We need a base for a drone's battery, lying on top of its plastic tank.

Datum: the centre of the tank's top, y along the pack. The pack is 152 x 190 mm and weighs 4.2 kg. Two straps, 20 mm wide and 1.5 mm thick, go round it lengthwise at x = ±36 and return under the plate, in a channel 128 mm wide in the tank's top. Outside the channel the tank is flat. Two side rails, 10 mm wide, stand at x = ±81.5 with tapped M3 holes at y = 0 and ±55.

The tank's M5 hanging bolts pass at (±118, ±54), clamped under brackets. The legs begin at x = ±136 there. At full thrust, 720 N on a machine of 17 kg with its tank empty, the pack presses down with 178 N. Spray gets everywhere. One per machine, 300 a year.

The plate bridges the tank's channel, where 178 N x 128 mm / 8 = 2.8 N m bends it. Across the middle slots 104 mm of width remains, which at 3 mm thick gives about 18 MPa, so phenolic laminate is enough. It is drilled and routed flat, and doesn't corrode.

The main area is 176 x 212 mm, which takes in rails and strap slots. Four ears, 20 mm wide, reach out to the hanging bolts and end at x = ±128, 8 mm short of the legs. Their roots have 8 mm fillets, to spread the stress there.

The strap slots are 26 x 5 mm, just beyond the pack's ends, so the straps pull straight down. The rail screws are countersunk from below because the plate lies on the tank at that place. Nine slots of 36 x 12 mm lighten the middle by about 15 g.

The model, in build123d:

```python
"""Battery plate."""

from build123d import *

M3_CLEAR = 3.4
M5_CLEAR = 5.5
M3_SINK = 6.8
STRUT_Y = 54
HANGER_X = 118
TRAY_SIZE, TRAY_T, TRAY_EAR, STRAP_SLOT = (176, 212), 3, 20, (26, 5)
BATTERY_SIZE = (152, 190, 68)
STRAP_X = 36
RAIL = (10, 150, 12)
RAIL_PLAY = 0.5
RAIL_SCREW_Y = (-55, 0, 55)
RAIL_X = (BATTERY_SIZE[0] + RAIL[0]) / 2 + RAIL_PLAY


def rods(points, d, start, end, plane=Plane.XY, mode=Mode.ADD):
    """Cylinders square to the plane, from start to end along its normal."""
    with Locations(*[plane.offset((start + end) / 2).location * Pos(*p) for p in points]):
        Cylinder(d / 2, abs(end - start), mode=mode)


def holes(points, d, start, end, plane=Plane.XY):
    rods(points, d, start, end, plane, Mode.SUBTRACT)


def sinks(points, d, z, way, plane=Plane.XY):
    """90 degree countersinks, d across at z, that narrow toward way."""
    with Locations(*[plane.offset(z).location * Pos(*p) * Rot(0 if way > 0 else 180, 0, 0) for p in points]):
        Cone(d / 2, d / 2 - 2, 2, align=(Align.CENTER, Align.CENTER, Align.MIN), mode=Mode.SUBTRACT)


HANGERS = [(x, y) for x in (HANGER_X, -HANGER_X) for y in (-STRUT_Y, STRUT_Y)]
RAIL_SCREWS = [(x, y) for x in (-RAIL_X, RAIL_X) for y in RAIL_SCREW_Y]

with BuildPart() as plate:
    with BuildSketch() as outline:
        RectangleRounded(*TRAY_SIZE, 12)
        with Locations((0, STRUT_Y), (0, -STRUT_Y)):
            SlotCenterToCenter(2 * HANGER_X, TRAY_EAR)
        fillet([v for v in outline.vertices() if abs(abs(v.X) - TRAY_SIZE[0] / 2) < 0.01 and abs(v.Y) < STRUT_Y + TRAY_EAR], 8)
        with GridLocations(2 * STRAP_X - 12, 50, 3, 3):
            SlotOverall(36, 12, rotation=90, mode=Mode.SUBTRACT)
        with GridLocations(2 * STRAP_X, BATTERY_SIZE[1] + STRAP_SLOT[1], 2, 2):
            SlotOverall(*STRAP_SLOT, mode=Mode.SUBTRACT)
    extrude(amount=TRAY_T)
    holes(HANGERS, M5_CLEAR, 0, TRAY_T)
    holes(RAIL_SCREWS, M3_CLEAR, 0, TRAY_T)
    sinks(RAIL_SCREWS, M3_SINK, 0, 1)

result = plate.part
```
